A suction pipe runs beside a telescopic boom, and its middle length must travel with the boom's middle section; this part carries it near the front. Measure from the centre line of the section's top face, which is 230 wide with its corners rounded to R20, so it is flat out to 95. The pipe's axis lies 405 to the side and 145 up. The pipe sits in a rubber mount whose groove fits a 130 hole in 12 mm plate. A side plate, 132 to 140 out, ends level with the top face. The pipe weighs 1.5 kN full of water and 0.6 kN empty, and its sliding seals drag with about 300 N along the boom. The boom is raised to as much as 75 degrees, and this part alone keeps the pipe from sliding down. It lives outdoors in spray. Twelve are built each year.

The rubber mount settles the thickness: 12 mm plate with a 130 hole. One flat piece of S355, laser cut, can then be foot, arm and ring together, welded by its lower edge across the top of the section.

The ring is 156 wide, which leaves 13 beside the hole, and is rounded at the top. The arm is about 57 deep where it leaves the flat of the section, 310 from the pipe. With the boom level, the pipe's weight makes 1.5 kN x 0.31 m = 465 N m there, or 72 MPa. The seal drag bends the plate the weak way: 300 N x 0.31 m = 93 N m, another 68 MPa.

A raised boom is worse, as the pipe's own 0.6 kN then pulls the weak way too; the water runs along the pipe and loads it only across the boom. Near 60 degrees, the worst slope, 0.52 kN of pipe and 0.3 kN of drag make 0.82 kN x 0.31 m = 254 N m, or 186 MPa, and the 0.75 kN across the boom adds 36. These 222 MPa stay under 355 by a factor of 1.6.

The lower edge runs level out to 150, so it passes over the side plate without a notch, and only then rises toward the ring. The foot starts at the centre line, so the weld lies along half of the top face.

The part in OpenSCAD (millimetres):

```openscad
// Middle pipe bracket. x runs across the boom from its centre line, y up; the top face of the section lies at y = 315.

$fn = 180;
eps = 0.01;

BOOM_Z = 160;  // height of the middle of the section
MID_H = 310;
PIPE_Y = -405;
PIPE_Z = 460;

MIDDLE_PIPE_BRACKET_T = 12;
MIDDLE_PIPE_BRACKET_OUTLINE = [
    [0, BOOM_Z + MID_H / 2],
    [0, BOOM_Z + MID_H / 2 + 50],
    [PIPE_Y + 78, PIPE_Z - 70],
    [PIPE_Y + 78, PIPE_Z + 78, 75],
    [PIPE_Y - 78, PIPE_Z + 78, 75],
    [PIPE_Y - 78, BOOM_Z + MID_H / 2 + 30, 30],
    [-150, BOOM_Z + MID_H / 2]
];
MIDDLE_PIPE_BRACKET_PIPE_D = 130;
MIDDLE_PIPE_BRACKET_PIPE_HOLES = [[PIPE_Y, PIPE_Z]];

function xy(p) = [p.x, p.y];
function unit(v) = v / norm(v);

// Points of the arc that rounds an outer corner, counterclockwise.
function arc(p, u, v, radius) =
    let (
        half = acos(u * v) / 2,
        centre = p + unit(u + v) * radius / sin(half),
        start = p + u * radius / tan(half) - centre,
        from = atan2(start.y, start.x),
        sweep = 180 - 2 * half,
        steps = ceil($fn * sweep / 360)
    )
    [for (i = [0:steps]) let (a = from + sweep * i / steps) centre + radius * [cos(a), sin(a)]];

// The face inside the corners [x, y], or [x, y, radius] where a corner is rounded.
module outline(points) {
    n = len(points);
    polygon([
        for (i = [0:n - 1])
            let (
                p = xy(points[i]),
                u = unit(xy(points[(i + n - 1) % n]) - p),
                v = unit(xy(points[(i + 1) % n]) - p)
            )
            each len(points[i]) > 2 ? arc(p, u, v, points[i][2]) : [p]
    ]);
}

difference() {
    linear_extrude(height = MIDDLE_PIPE_BRACKET_T)
        outline(MIDDLE_PIPE_BRACKET_OUTLINE);
    for (p = MIDDLE_PIPE_BRACKET_PIPE_HOLES)
        translate([p.x, p.y, -eps])
            cylinder(d = MIDDLE_PIPE_BRACKET_PIPE_D, h = MIDDLE_PIPE_BRACKET_T + 2 * eps);
}
```
